This cover closes the rear of a 118 mm waist joint and is also structure: in one of the two joints the robot's trunk hangs on it.

Datum is its rear face. The housing begins at 22 mm, 118 across, with six M4 threads on a 110 circle at 30, 90, 150 degrees and so on. A bearing shield 102.06 across reaches 2 mm back from there and centres the cover. The circuit board is 99 across, with its underside at 10.5 mm. Its power socket faces out at 60 degrees, 10.2 wide, and two bus sockets at 0 degrees, 19.6 wide together, all between 12.1 and 17.3 mm. A 4 mm heat pad under the board wants 0.5 mm of squeeze. Also under the board, on the axis, turns an encoder ring 29 across, with its back at 7.5 mm.

On the rear face sit a ring, with six M4 on the 110 circle at 0, 60, 120 degrees and so on, and a journal with a 9 mm spigot and six M4 on a 24 circle. The ring's screws enter the cover by 5.5 mm, the journal's by 6.5 mm. The journal takes about 500 N, 20 mm out. We use 40 a year.

A cover that carries the trunk can't be a thin cap. I turn it from 6061-T6 as a cup with a 9 mm side wall and a 7 mm end wall, then mill and drill the rest.

The end wall settles three things. It gives the journal's M4 screws 6.5 mm of thread against a moment of 500 x 0.02 = 10 N m. They must not come through, as the encoder ring turns 0.5 mm from the wall's inner face. It ends 3.5 mm below the board, which squeezes the heat pad by the 0.5 mm asked. And the aluminium takes the heat outside without a fan.

Screws to the housing run the full 22 mm, with heads sunk 4.3 mm in notches that open at the rim, so the ring lies flat over them. The ring's own threads sit between them. Two of these lie right behind the socket windows, so they are blind. All six have 6.5 mm of thread, 1 mm more than the screws need, and 7.9 mm of full core hole. The model draws their ends flat, but a drill's point goes 1 mm deeper, which leaves 1.1 mm to the windows. Holes 1 mm deeper would leave a skin of 0.1 mm.

The windows are 20 x 8.5 mm. The mouth is bored to 102.13 mm, 0.07 over the shield, so it centres but still comes off by hand. The cover is anodised.

The part in CadQuery (millimetres):

```python
"""Rear cover 118."""

import math
import cadquery as cq

LEAD_IN = 0.4
WINDOW_CORNER = 2
RING_THREAD = 6.5  # the ring's screws enter by 5.5; beyond the core hole, the drill's point (not drawn) still ends 1.1 short of the windows
SHIELD_OUT = 2  # the shield reaches so far into the cover
SHIELD_PRESS, SHIELD_PLAY = 0.0006, 0.07  # a share of its size tight in the housing, and with so much play in the cover, which shuts it in

d = 118  # across the rear cover
cover = 22
end_wall = 7
centre_hole = 9
room_d = 100  # the rest lies inside
shield_d = 102
windows = ((60, 20, 10, 18.5), (0, 20, 10, 18.5))  # angle, width, from z, to z; the first takes the power plug, the second the two bus plugs

rim_r, rim_count = 55, 6  # circle of the cover's screws
rim_clear, rim_head, rim_sink = 4.5, 7.5, 4.3
notch = 5  # the counterbore runs out so far, through the rim
front_r, front_count = 55, 6  # circle of the tapped holes between them
ring_size, ring_pitch = 4, 0.7
journal_r, journal_count, journal_size = 12, 6, 4  # circle of a journal's screws in the rear cover

shield_rim = round(shield_d * (1 + SHIELD_PRESS), 2)
seat_r = (shield_rim + SHIELD_PLAY) / 2


def window_floor(width):
    """A window is milled in to here, just through the wall."""
    return math.floor(math.sqrt(room_d ** 2 - width ** 2) / 2 - 0.5)


# turned section (radius, z)
cover_section = [
    (centre_hole / 2 + LEAD_IN, 0),
    (d / 2 - 0.5, 0),
    (d / 2, 0.5),
    (d / 2, cover - 0.3),
    (d / 2 - 0.3, cover),
    (seat_r + 0.3, cover),
    (seat_r, cover - 0.3),
    (seat_r, cover - SHIELD_OUT),
    (room_d / 2, cover - SHIELD_OUT),
    (room_d / 2, end_wall),
    (centre_hole / 2, end_wall),
    (centre_hole / 2, LEAD_IN),
]

part = cq.Workplane("XZ").polyline(cover_section).close().revolve(360, (0, 0, 0), (0, 1, 0))

# clearance holes and counterbores of the rim's screws
part = (
    part.copyWorkplane(cq.Workplane("XY"))
    .polarArray(rim_r, 30, 360, rim_count).circle(rim_clear / 2).cutBlind(cover)
    .polarArray(rim_r, 30, 360, rim_count).rect(notch, rim_head, centered=(False, True)).cutBlind(rim_sink)
    .polarArray(rim_r, 30, 360, rim_count).circle(rim_head / 2).cutBlind(rim_sink)
)

# journal's screws
part = part.polarArray(journal_r, 30, 360, journal_count).circle(journal_size / 2).cutBlind(end_wall)

# blind threads for the ring; the core hole runs two pitches further
part = (
    part.polarArray(front_r, 0, 360, front_count).circle(ring_size / 2).cutBlind(RING_THREAD)
    .polarArray(front_r, 0, 360, front_count).circle((ring_size - ring_pitch) / 2).cutBlind(RING_THREAD + 2 * ring_pitch)
)

for angle, width, z0, z1 in windows:
    window = (
        cq.Workplane("YZ", origin=(window_floor(width), 0, (z0 + z1) / 2))
        .rect(width, z1 - z0)
        .extrude(d / 2)
        .edges("|X")
        .fillet(WINDOW_CORNER)
        .rotate((0, 0, 0), (0, 0, 1), angle)
    )
    part = part.cut(window)

result = part
```
